Where the saw's hood slides past its splash wall, a gap is open on each side. Fill it, so that no finger gets onto the tray's rim behind the end of the hood's safety edge. A slot may be 4 mm at most. If the hood sways, it may touch the part but not be scratched.

For the right side, x counts from the machine's middle, y forward from the splash wall, z from the floor.

- Hood's wall: x 545, rising 900 mm. Screw heads stand 3.3 mm proud at y 50. The safety edge, 2.5 mm proud, ends at y 42.
- Fixed guide strip: inner face at x 588, 6.6 mm holes at y 43, z 928.5, 1,225.5, 1,522.5 and 1,819.5.
- The guide strip's foot, 2 mm thick, lies on the splash wall from x 552 outward. Screw heads on it reach y 5.
- Room: z 912, the rim's top, to 1,866; y up to 103.

Coolant and abrasive sludge get everywhere. The left side mirrors this: 80 pieces a year.

This is a long block that nearly touches the hood. UHMW-PE takes up no water, resists abrasive sludge, and does not mark stainless sheet if the hood sways against it. At 80 a year it is milled from slab.

The block is 924 mm long and stands on the rim. Its rear land, 30 mm deep, ends at x 548, which leaves a slot of 3 mm to the hood. If the hood sways by 1 mm toward the other side, the slot is 4 mm, which is still permitted; with the land at x 549 it would be 5 mm, which is too wide. The block must be slid in from the front with the hood fully raised: on the lowered hood the screw heads reach x 548.3 and would stop the land, while the safety edge, at x 547.5, lets it pass. In front of the land the face steps back by 3 mm, to x 551. Without that step the hood's screw heads would run 0.3 mm into the block; now they have 2.7 mm, and the safety edge has 3.5 mm.

From front to back the block measures 57 mm. It starts at y 63, so it overlaps the end of the safety edge by 21 mm, and stops at y 6, clear of the screw heads on the splash wall and 4 mm from the guide strip's foot.

Four blind M6 threads, 18 mm deep, take screws from outside. They lie symmetrically about the middle, so the same block turned end for end fits the left side.

The part in OpenSCAD (millimetres):

```openscad
// Hood wiper, as it stands on the right side. The origin lies at x 568, y 43, z 1,374 of the machine,
// at half height on the line of the screws. Here y runs backward, toward the splash wall.

$fn = 96;

RIM_Z = 912;
STRIP_TOP = 1836;
WIPER = 40;
WIPER_Y = -43;
WIPER_BACK = -6;
WIPER_LAND = 30; // it covers the rim's ledge behind the safety edge
STRIP_SCREWS = [for (i = [0:3]) 297 * (i - 1.5)]; // about the strip's middle
M6_PITCH = 1;
eps = 0.01;

half = (STRIP_TOP - RIM_Z) / 2;
back = WIPER_BACK - WIPER_Y;

// Drilled along x, from the mouth down to the end.
module drill(d, mouth, end) {
    translate([end, 0, 0])
        rotate([0, 90, 0])
            cylinder(d = d, h = mouth - end + eps);
}

// A blind thread, with its core hole three pitches deeper.
module tap(d, pitch, mouth, end) {
    drill(d - pitch, mouth, end - 3 * pitch);
    drill(d, mouth, end);
}

module profile() {
    difference() {
        translate([-WIPER / 2, -WIPER / 2])
            square([WIPER, back + WIPER / 2]);
        // for the safety edge and the hood's screw heads
        translate([-WIPER / 2 - eps, -WIPER / 2 - eps])
            square([3 + eps, back - WIPER_LAND + WIPER / 2 + eps]);
    }
}

difference() {
    linear_extrude(height = 2 * half, center = true)
        profile();
    for (z = STRIP_SCREWS)
        translate([0, 0, z])
            tap(6, M6_PITCH, WIPER / 2, 2);
}
```
